- Carries one surge arrester upright behind a cabinet and joins its foot to earth.
- Datum: the arrester's axis meets its seat at z = 0, 105 mm from the cabinet's flat 2 mm back wall.
- The arrester's foot is 80 mm across with a central M10 thread. An earth bar 25 mm wide is bolted up against the underside of the seat.
- Below the seat, 120 mm of wall is free; both sides of the wall can be reached.
- Loads: weight 45 N; wind 30 N at z = 186; pull of the lead 50 N at z = 372, any direction.
- The seat must conduct.
- Outdoors; 900 a year.

A shelf on a wall needs one bend, so this is an L folded from 5 mm S235, 60 mm wide, with an inside radius of 6 mm.

The worst place is the upper bolt hole, 40 mm below the seat, when wind and lead both pull away from the wall: 50 × 0.412 + 30 × 0.226 + 45 × 0.105 = 32 N·m. Beside the 9 mm hole the modulus is 51 × 5² / 6 = 213 mm³, so the stress is about 150 MPa, below the yield of 235.

The shelf reaches 140 mm from the wall, 35 mm past the 11 mm hole for the arrester's bolt. The other leg hangs 100 mm down the wall. Its two 9 mm holes, 40 and 80 mm below the seat, take M8 bolts, and the steel below them braces the shelf.

The bracket is painted, but the shelf stays bare on both faces for the earth path: on top under the arrester's foot, and below under the earth bar. Both faces are greased against rust before they are bolted up.

CAD program (CadQuery, mm):

```python
"""Arrester bracket. The origin lies on the wall, level with the seat; the arrester's axis is at y = 105."""

import cadquery as cq

CLEAR = {4: 4.5, 5: 5.5, 6: 6.6, 8: 9, 10: 11, 12: 13.5, 16: 18}
WEB = 5
LV_D = 260
HV_D = 380
HV_BACK = LV_D + HV_D
ARRESTER_Y = 745
ARRESTER_BOLT_DROP = (40, 80)
BEND_R = 6  # inside radius

reach = ARRESTER_Y - HV_BACK

result = (
    cq.Workplane("YZ")
    .polyline([(0, -100), (0, 0), (reach + 35, 0), (reach + 35, -WEB), (WEB, -WEB), (WEB, -100)])
    .close()
    .extrude(30, both=True)
    .edges(cq.selectors.NearestToPointSelector((0, WEB, -WEB)))
    .fillet(BEND_R)
    .edges(cq.selectors.NearestToPointSelector((0, 0, 0)))
    .fillet(BEND_R + WEB)
    .copyWorkplane(cq.Workplane("XY"))
    .pushPoints([(0, reach)])
    .hole(CLEAR[10])
    .copyWorkplane(cq.Workplane("XZ"))
    .pushPoints([(0, -drop) for drop in ARRESTER_BOLT_DROP])
    .hole(CLEAR[8])
)
```
